In a wafer grinder this disc joins a ceramic chuck to the air-bearing shaft that turns it, and also serves as the bearing's upper thrust plate. From the shaft's end face as zero: the shaft is 110 mm across, with a 39.96 mm spigot 4 mm high and a 10 mm passage for vacuum and for water blown back; the bearing's thrust face, 126 to 188 mm in diameter, lies 0.015 mm below zero, and its housing, 220 mm across, starts 4 mm below; the chuck, 350 mm across, sits at +35 mm and is held by four M6 screws on a 330 mm circle. Grinding presses with up to 300 N as far as 150 mm off the axis at 300 rpm, slurry runs off the chuck all round, and 90 pieces are needed a year.

An air film of 0.015 mm decides this piece. The seat on the shaft and the thrust face are one flat land, out to 220 mm diameter, ground in one pass. The gap then depends only on the lengths of shaft and bearing, not on this disc. Hardened 420 stainless takes a fine grind, resists slurry and survives a touch if the air fails.

Outside the land the underside is cut back by 12 mm, between 240 and 340 mm diameter. This leaves a lip 5 mm wide at the rim, where slurry drips off 65 mm outside the housing.

A 40 mm recess centres the disc. Four M8 screws on a 76 mm circle hold it, sunk 13 mm below the chuck's seat. The worst moment, 300 N × 0.15 m = 45 N·m, pulls with about 600 N across that circle, little beside their preload. An O-ring groove on each face seals the passage. The M6 threads are blind, so no slurry creeps through.

The part in OpenSCAD (millimetres):

```openscad
// Chuck platen. The upper thrust plate; its lip throws the slurry clear of the bearing.
// z = 0 is the middle of the bearing's length; the shaft's end face lies at z = low = 75.015.

$fn = 96;
eps = 0.01;

LEAD_IN = 1;
EDGE = 0.5;

// O-ring 48x2, squeezed by a quarter
RING_BORE = 48;
RING_CORD = 2;
RING_DEEP = 0.75 * RING_CORD;

PILOT = 5;
WORK_AIR = 0.015;
WORK_D = 220;
WORK_HALF = 75;
SPIGOT_D = 40;
SHAFT_BORE = 10;
PLATEN_TOP = 110;
CHUCK_D = 350;

// M8 cap screws, heads sunk in the platen
PLATEN_SCREWS_D = 76;
PLATEN_SCREWS_GRIP = 22;
PLATEN_SCREWS_CLEAR = 9;
PLATEN_SCREWS_HEAD = 15;
PLATEN_SCREWS_SINK = 15;

// M6 tapped holes for the chuck
CHUCK_SCREWS_D = 330;
CHUCK_SCREWS_TAP = 6;
CHUCK_SCREWS_DEEP = 13;

low = WORK_HALF + WORK_AIR;
r = CHUCK_D / 2;
lip = 5;
lip_fillet = 2;

module on_circle(d, count) {
    for (k = [0 : count - 1])
        rotate([0, 0, 360 * k / count])
            translate([d / 2, 0, 0])
                children();
}

// A hole along z, from z0 to z1
module drill(d, z0, z1) {
    translate([0, 0, z0])
        cylinder(d = d, h = z1 - z0);
}

module groove(z0, z1) {
    middle = RING_BORE + RING_CORD;
    wide = 1.5 * RING_CORD;
    translate([0, 0, z0])
        difference() {
            cylinder(d = middle + wide, h = z1 - z0);
            translate([0, 0, -eps])
                cylinder(d = middle - wide, h = z1 - z0 + 2 * eps);
        }
}

module body() {
    rotate_extrude($fn = 360)
        polygon(concat(
            [
                [SHAFT_BORE / 2, low + PILOT],
                [SPIGOT_D / 2, low + PILOT],
                [SPIGOT_D / 2, low + LEAD_IN],
                [SPIGOT_D / 2 + LEAD_IN, low],
                [WORK_D / 2, low],
                [WORK_D / 2 + 10, low + 12]
            ],
            [for (a = [90 : -5 : 0])
                [r - lip - lip_fillet + lip_fillet * cos(a),
                 low + 12 - lip_fillet + lip_fillet * sin(a)]],
            [
                [r - lip, low],
                [r, low],
                [r, PLATEN_TOP - EDGE],
                [r - EDGE, PLATEN_TOP],
                [SHAFT_BORE / 2, PLATEN_TOP]
            ]
        ));
}

module platen() {
    difference() {
        body();

        groove(low - eps, low + RING_DEEP);
        groove(PLATEN_TOP - RING_DEEP, PLATEN_TOP + eps);

        on_circle(PLATEN_SCREWS_D, 4) {
            seat = low + PLATEN_SCREWS_GRIP;
            drill(PLATEN_SCREWS_CLEAR, low - eps, seat + eps);
            drill(PLATEN_SCREWS_HEAD, seat, seat + PLATEN_SCREWS_SINK);
        }

        on_circle(CHUCK_SCREWS_D, 4)
            drill(CHUCK_SCREWS_TAP, PLATEN_TOP - CHUCK_SCREWS_DEEP, PLATEN_TOP + eps);
    }
}

platen();
```
